A formed ABS cover with a 2 mm wall stands off a 4 mm steel plate. At two places on each cover its flat inner face must be tied to the plate, 41 mm away, with nothing to be seen from outside. The plate has a 4.5 mm hole at each place, reached from its far side. Only knocks and the cover's own weight load the joint. Four to a chair make 400 a year.

The visible face must stay whole, so the post is bonded to the cover and screwed from behind the plate. ABS rod is the natural stock: it glues to the ABS cover as one material.

A 14 mm rod gives a closed end face of 154 mm² for the glue. It is sawn and faced to 41 mm, which fills the space without bowing the cover.

The other end has a 3.3 mm pilot hole, 18 mm deep, for a 4.2 × 16 tapping screw. Through the 4 mm plate, 12 mm of the screw goes in. Its point takes nearly 4 mm of that, so about 8 mm of full thread bites, twice the screw's diameter and ample for a cover. The hole is deep enough that the tip never bottoms. The wall around the pilot is over 5 mm, so the screw doesn't split it. Saw and drill are all the tooling it needs.

The model, in build123d:

```python
"""Housing boss."""

from math import radians, sin, tan
from build123d import *

def minus(a, b):
    return tuple(p - q for p, q in zip(a, b))


WALL = 2
HOUSING = ([(128, 546, 0), (325, 532, 50), (392, 600, 140), (413, 668, 10), (78, 668, 0)], (14, 16, 14, 3, 12), 43, 8, 46)
COVER_BOSS_D, PILOT = 14, 3.3


def outline(corners, datum=(0, 0)):
    """A face through corners (x, y) or (x, y, radius), measured from the datum."""
    points = [Vector(*minus(c[:2], datum)) for c in corners]
    rounds = []
    for k, p in enumerate(points):
        r = corners[k][2] if len(corners[k]) > 2 else 0
        a, b = (points[k - 1] - p).normalized(), (points[(k + 1) % len(points)] - p).normalized()
        half = radians(a.get_angle(b)) / 2
        rounds.append((p + a * (r / tan(half)), p + (a + b).normalized() * (r / sin(half) - r), p + b * (r / tan(half))) if r else (p,))
    edges = []
    for this, after in zip(rounds, rounds[1:] + rounds[:1]):
        edges += [Edge.make_three_point_arc(*this)] if len(this) == 3 else []
        edges += [Edge.make_line(this[-1], after[0])] if (this[-1] - after[0]).length > 1e-6 else []
    return Face(Wire(edges))


def spin(profile, mode=Mode.ADD):
    """Revolves a profile of (radius, z) about z."""
    revolve(Plane.XZ * outline(profile), Axis.Z, mode=mode)


HOUSING_BOSS_L = HOUSING[2] - WALL
PILOT_DEEP = 18
length = HOUSING_BOSS_L

r = COVER_BOSS_D / 2
with BuildPart() as boss:
    spin([(PILOT / 2, 0), (r, 0), (r, length), (0, length), (0, PILOT_DEEP + 1), (PILOT / 2, PILOT_DEEP)])

result = boss.part
```
